One side of a robot's wrist turns on this hollow stub, and a drive shaft passes through it. Distances run outward along the bend axis from the wrist centre.

- It seats at 63.3 mm, on a 0.3 mm shim that sets the backlash of the shaft's gear. The wrist's face under the shim is at 63 mm, and has a 30 mm bore and four M3 threads on a 22 mm radius at 18, 162, 198 and 342°.
- Outside: a 30 × 42 × 7 ball bearing from 67 to 74 mm. The fixed ring round it also begins at 67 mm.
- Inside: two 12 × 21 × 5 bearings for the shaft, at 62 to 67 and 71 to 76 mm. Their outer rings must slide in.
- Between them a 12 × 19 × 3 seal keeps gear grease from a belt.
- A pulley with a 28 mm recess, 2 mm deep, turns over the end from 74.5 mm.
- Loads: 300 N across the outer bearing, 210 N from the shaft's gear.
- 300 needed yearly.

Length is what this part lacks, so the bearings are nested: the outer one sits round the seal and the outboard shaft bearing. It is turned from C45, blackened, and the loads are small for it.

A 54 mm flange, 3 mm thick, lies on the shim and ends at 66.3 mm, 0.7 mm short of the fixed ring. Its four holes are countersunk, because screw heads would touch that ring. A 29.98 mm spigot centres it.

The outer seat is 30 mm with a k5 fit and starts at a 33 mm shoulder. Inside, two H7 seats of 21 mm are bored from both ends up to a rib from 67 to 71 mm. The rib stops both bearings, and its own 19 mm bore holds the seal. Under the outer bearing 4.5 mm of wall remains. The nose beyond it drops to 26 mm and clears the pulley's recess by 1 mm all round and its floor by 0.5 mm.

The part in CadQuery (millimetres):

```python
"""Trunnion."""

import math
import cadquery as cq


def polar(radius, angle):
    return radius * math.cos(math.radians(angle)), radius * math.sin(math.radians(angle))


H7 = 0.01
K5 = 0.006
LUG_OUT = 63
TRUNNION_OFFSETS = [polar(22, a) for a in (18, 162, 198, 342)]
TRUNNION_RIB, TRUNNION_END = (67, 71), 76  # the rib between the two 6801 holds the gear room's seal; the 6806 on the outside starts level with it
MITRE_SHIM_D, MITRE_SHIM_T = 54, 0.3
TRUNNION_FACE = LUG_OUT + MITRE_SHIM_T
TRUNNION_PROFILE = ((10.8, 61), (14.7, 61), (14.99, 61.3), (14.99, TRUNNION_FACE), (MITRE_SHIM_D / 2, TRUNNION_FACE), (MITRE_SHIM_D / 2, 66.3), (16.5, 66.3),
                    (16.5, TRUNNION_RIB[0]), (15 + K5 / 2, TRUNNION_RIB[0]), (15 + K5 / 2, 73.5), (14.5, 74), (13, 74), (13, TRUNNION_END),
                    (10.8, TRUNNION_END), (10.5 + H7 / 2, 75.7), (10.5 + H7 / 2, TRUNNION_RIB[1]), (9.5, TRUNNION_RIB[1]), (9.5, 67.4), (9.7, TRUNNION_RIB[0]),
                    (10.5 + H7 / 2, TRUNNION_RIB[0]), (10.5 + H7 / 2, 61.3))

trunnion = (
    cq.Workplane("XZ")
    .polyline(TRUNNION_PROFILE)
    .close()
    .revolve(360, (0, 0, 0), (0, 1, 0))
    .copyWorkplane(cq.Workplane("XY", origin=(0, 0, 66.3)))
    .pushPoints(TRUNNION_OFFSETS)
    .cskHole(3.4, 6.8, 90)
)

result = trunnion
```
